A thumb-operated lever keeps a pet nail clipper shut in storage; 300,000 a year are needed, for indoor use with damp wiping. It turns at (12, 17.7) from the blade pivot, x outward and y toward the handles, between a blade face at z = 0 and a slot roof at z = 2.5, on a pin whose shoulder seats at z = 0 and whose M2.5 x 0.45 thread runs from z = 0.45 to 2.0, while a disc spring draws it onto the blade with about 90 N. Locked, it must hold the other blade's heel, which has its corner at (11.5, 7.1), rounded to a 0.5 mm radius, and its upper edge running to (6.5, 5.8), against 46 N toward the handles, and after a slight squeeze it swings 80° outward, clear of the heel's 13.1 mm sweep, with its hub in a round corner 3.7 mm from the pin's axis.

The lever works edge-on against the heel, so a flat 1.2 mm plate is enough. Stainless 304 withstands damp and forms well, and a progressive die makes the whole piece.

The plate alone would leave 0.75 mm of thread beyond the pin's relief, under two turns. A drawn collar adds 0.8 mm, giving 1.55 mm, and still clears the roof by 0.5 mm.

The notch's step catches the heel's corner. Its inner end lies 11.1 mm from the pin and its outer end 10.7 mm. To swing out, the lever would have to push the heel back by about 0.2 mm after rounding, so the 46 N keeps it locked until the user squeezes.

The hub is 7 mm wide and fits the round corner with 0.2 mm play. The thumb tab reaches 16 mm toward the jaws, with 3.3 mm corner radii for the skin.

CAD program (FreeCAD, mm):

```python
"""Lock lever."""

import FreeCAD as App
import Part
from FreeCAD import Vector

PIN_AT = (12, 17.7)
LOCK_T = 1.2
HUB_R, COLLAR_H = 3.5, 0.8
HUB_IN, HUB_OUT, HUB_END = PIN_AT[0] - HUB_R, PIN_AT[0] + HUB_R, PIN_AT[1] + HUB_R
LOCK = [(11.45, 7, 0.3), (12.3, 2.6, 3.3), (17.9, 1.1, 3.3), (20.1, 5.6, 3.3), (HUB_OUT, 11.4, 5),
        (HUB_OUT, HUB_END, 3.4), (HUB_IN, HUB_END, 3.4), (HUB_IN, 13.3, 1),
        (6, 11.9, 1.2), (6.3, 10.2, 2), (7.7, 8.7, 0.3), (8.5, 8.8, 0.3), (9.8, 6.85, 0.5)]
PIN = {"thread": (2.5, 0.45, LOCK_T + COLLAR_H)}


def outline(corners, thickness):
    """A plate from corners (x, y, radius)."""
    points = [Vector(x, y, 0) for x, y, _ in corners]
    plate = Part.Face(Part.makePolygon(points + points[:1])).extrude(Vector(0, 0, thickness))
    for x, y, radius in corners:
        corner = Vector(x, y, thickness / 2)
        edge = min(plate.Edges, key=lambda e: e.CenterOfMass.distanceToPoint(corner))
        plate = plate.makeFillet(radius, [edge])
    return plate


bore = PIN["thread"][0]
# a drawn collar, tapped M2.5
collar = Part.makeCylinder((bore + LOCK_T) / 2, COLLAR_H, Vector(*PIN_AT, LOCK_T))
tapping = Part.makeCylinder(bore / 2, LOCK_T + COLLAR_H, Vector(*PIN_AT, 0))

result = outline(LOCK, LOCK_T).fuse(collar).cut(tapping)
Part.show(result)
```
